- Guards one half of a switchgear cabinet's rear opening. Behind it are fuses at 7.2 kV, closer to the doors' earthed latch than the 175 mm that bare metal needs in air.
- Datum: ground level and the cabinet's centre plane (x = 0), in mm.
- It hangs against two steel rails, 42 high, centred 1360 and 200 above ground.
- Four hooks go on its back, at x = 26 and 744. Their tops are at 1389 and 229.
- The rails hold the inner hooks to 0.6 sideways; the outer ones may float 3.5.
- The opening's edge is at x = 754. Bolt heads on the rails begin at x = 776.
- A second sheet guards the other half; a separate strip covers the joint.
- A lineman must see the fuses through it, and lift it 14 with a hot stick to free it.
- −40 to 55 °C. 400 a year.

Seeing the fuses through an insulating guard calls for clear sheet, and polycarbonate stays tough at −40 °C where acrylic would be brittle. A router cuts the sheet's outline in one set-up, and the eye for the hot stick from 12 mm sheet, with no tool to pay for at 400 a year.

The sheet is 768 × 1210 × 4.76 mm and weighs about 5.3 kg, which one person can lift on a stick. It runs from x = 1 to 769: 15 mm past the edge of the opening, and 7 mm short of the bolt heads. From 20 to 55 °C it grows about 1.7 mm, nearly all of it outward, because the inner hooks are the ones that are held. So the 2 mm joint stays open.

The top is level with the upper hooks, and the foot with the lower rail's bottom edge, so the rail backs it against a push.

The hot stick hooks into a clear polycarbonate eye on the centre line, 1144 above ground and high above the sheet's middle. A 26 × 120 mm slot for the hook would let a flat hand pass, and parts at 7.2 kV begin about 150 mm from it, within that hand's reach. No smaller hole will do either: fingers reach 120 mm through even a round one of 26 mm, which leaves far less than the 175 mm of air that the live parts need. So the sheet has no opening at all.

The eye is 12 mm thick and 46 high, with a hole of 26, and is solvent bonded to the front. It stands 45 mm out, and the shut door leaves 62 mm. The sheet's 52 N, taken 22 mm out from the bond, load its edge with 0.3 MPa, which is little for such a joint. The price is that the sheet hangs about 4° off upright on the stick, with its foot toward the lineman. A push of about 6 N on the stick lays it flat against both rails.

The model, in build123d:

```python
"""Rear barrier. x = 0 is the sheet's own centre line, 385 from the cabinet's centre plane; y is the height above ground, and the back is at z = 0."""

import math
from functools import cache
from build123d import *

T = 2.66  # only sets pierce's usual depth; the eye's hole has its own
BARRIER_T = 4.76
BARRIER_W = 768
EYE_DROP, EYE_T, EYE_H, EYE_OUT, EYE_HOLE = 216, 12, 46, 45, 26  # the hot stick's eye: below the upper rail's middle, then its sizes
HOOK_T = 8
REAR_RAIL_Z = 1360
RAIL_H = 42
LOW_RAIL_Z = 200


def outline(points, plane=Plane.XY):
    """A closed sketch; a third number rounds that corner."""
    if sum(a[0] * b[1] - b[0] * a[1] for a, b in zip(points, points[1:] + points[:1])) < 0:
        points = points[::-1]
    corners = []
    for before, (x, y, *radius), after in zip(points[-1:] + points, points, points[1:] + points[:1]):
        p = Vector(x, y)
        a, b = ((Vector(*q[:2]) - p).normalized() for q in (before, after))
        if radius:
            r, half = radius[0], math.radians(a.get_angle(b)) / 2
            corners.append([p + a * (r / math.tan(half)), p + (a + b).normalized() * (r / math.sin(half) - r), p + b * (r / math.tan(half))])
        else:
            corners.append([p])
    edges = []
    for this, following in zip(corners, corners[1:] + corners[:1]):
        if len(this) == 3:
            edges.append(Edge.make_three_point_arc(*this))
        if (this[-1] - following[0]).length > 1e-6:
            edges.append(Edge.make_line(this[-1], following[0]))
    return plane * Face(Wire(edges))


def pierce(plane, places, wide, high=None, r=0, depth=2 * T):
    """Round holes, or windows with corners of radius r, to depth on both sides of the plane."""
    with BuildSketch(plane) as sketch:
        with Locations(*places):
            if high is None:
                Circle(wide / 2)
            elif 2 * r >= min(wide, high):
                SlotOverall(max(wide, high), min(wide, high), rotation=90 * (high > wide))
            elif r:
                RectangleRounded(wide, high, r)
            else:
                Rectangle(wide, high)
    extrude(sketch.sketch, depth, both=True, mode=Mode.SUBTRACT)


def rounded(wide, high, r, at=(0, 0)):
    return [(at[0] + a * wide / 2, at[1] + b * high / 2, r) for a, b in ((-1, -1), (1, -1), (1, 1), (-1, 1))]


def barrier(foot, rail):
    """Clear sheet without an opening; a hot stick lifts it off its rail by an eye that is solvent bonded to the front."""
    top = rail + RAIL_H / 2 + HOOK_T
    extrude(outline(rounded(BARRIER_W, top - foot, 3, (0, (top + foot) / 2))), BARRIER_T)
    (low, high), out = (rail - EYE_DROP - EYE_H / 2, rail - EYE_DROP + EYE_H / 2), BARRIER_T + EYE_OUT
    extrude(outline([(low, BARRIER_T), (high, BARRIER_T), (high, out, 20), (low, out, 20)], Plane.YZ), EYE_T / 2, both=True)
    pierce(Plane.YZ, [(rail - EYE_DROP, out - EYE_H / 2)], EYE_HOLE, depth=EYE_T)


@cache
def make_rear_barrier():
    with BuildPart() as sheet:
        barrier(LOW_RAIL_Z - RAIL_H / 2, REAR_RAIL_Z)
    return sheet.part


result = make_rear_barrier()
```
